- Three of these hold two 1.5 mm chassis plates of a small robot car parallel, with their inner faces 24 mm apart.
- At either end of the spacer a plate offers a 3.2 mm hole, or the round end of a slot 3.2 mm wide, on a common axis.
- The outermost hole lies 47 mm from the centre of a round plate of 50 mm radius. Nothing may stand out past that rim.
- Two motor brackets, 24.1 mm between their shoulders, are nipped by the same plates, so the length matters.
- Load: up to about 45 N of push or pull along the axis when the car hits a wall.
- Pupils assemble it with hand tools, indoors.
- 6,000 a year.

The length is given: 24 mm, just under the brackets' 24.1, so that the plates close on the brackets first.

The 3.2 holes suit M3 screws. Each end is drilled 9 deep and tapped 7 deep, so a 6 mm screw through a 1.5 plate engages 4.5 and never bottoms. About 4.5 of solid bar remains in the middle.

Hexagon bar lets a pupil hold the spacer with a spanner. At 4.7 across flats its corners reach 2.7 from the axis, or 49.7 from the plate's centre, so it stays inside the rim whichever way it is turned. A 5.5 hexagon would reach 50.2 and could stick out.

That leaves 0.85 of wall outside the thread at the flats, ample for 45 N. Brass C360 turns and taps cleanly at that wall. The ends are chamfered by 0.5 so that no burr holds the plates apart. A 0.3 chamfer would take off only the corners: it would start 2.41 from the axis, and the flats lie at 2.35, so the middle 1.1 of each edge would stay sharp and could carry a burr. At 0.5 it starts at 2.21, cuts 0.14 into the flats too, and runs all the way round.

CAD program (CadQuery, mm):

```python
"""Chassis spacer."""

import math
import cadquery as cq

M3 = 3
M3_PITCH = 0.5
PLATE_GAP = 24
SPACER_AF = 4.7
TAP_DEPTH, DRILL_DEPTH, END_CHAMFER = 7, 9, 0.5  # the chamfer cuts into the flats too, not only the corners
across = SPACER_AF
length = PLATE_GAP
thread = M3
pitch = M3_PITCH

corner, core = across / 2 / math.cos(math.radians(30)), round(thread - pitch, 1)
point = core / 2 / math.tan(math.radians(59))

pillar = cq.Workplane("XY").polygon(6, 2 * corner).extrude(length)
for end in (cq.Plane.named("XZ"), cq.Plane((0, 0, length), (1, 0, 0), (0, 1, 0))):
    bore = (
        cq.Workplane(end)
        .polyline([(0, 0), (thread / 2 + 0.15, 0), (thread / 2, 0.15), (thread / 2, TAP_DEPTH), (core / 2, TAP_DEPTH), (core / 2, DRILL_DEPTH), (0, DRILL_DEPTH + point)])
        .close()
        .revolve(360, (0, 0, 0), (0, 1, 0))
    )
    chamfer = (
        cq.Workplane(end)
        .polyline([(corner - END_CHAMFER, 0), (corner + 1, 0), (corner + 1, END_CHAMFER + 1)])
        .close()
        .revolve(360, (0, 0, 0), (0, 1, 0))
    )
    pillar = pillar.cut(bore).cut(chamfer)

result = pillar
```
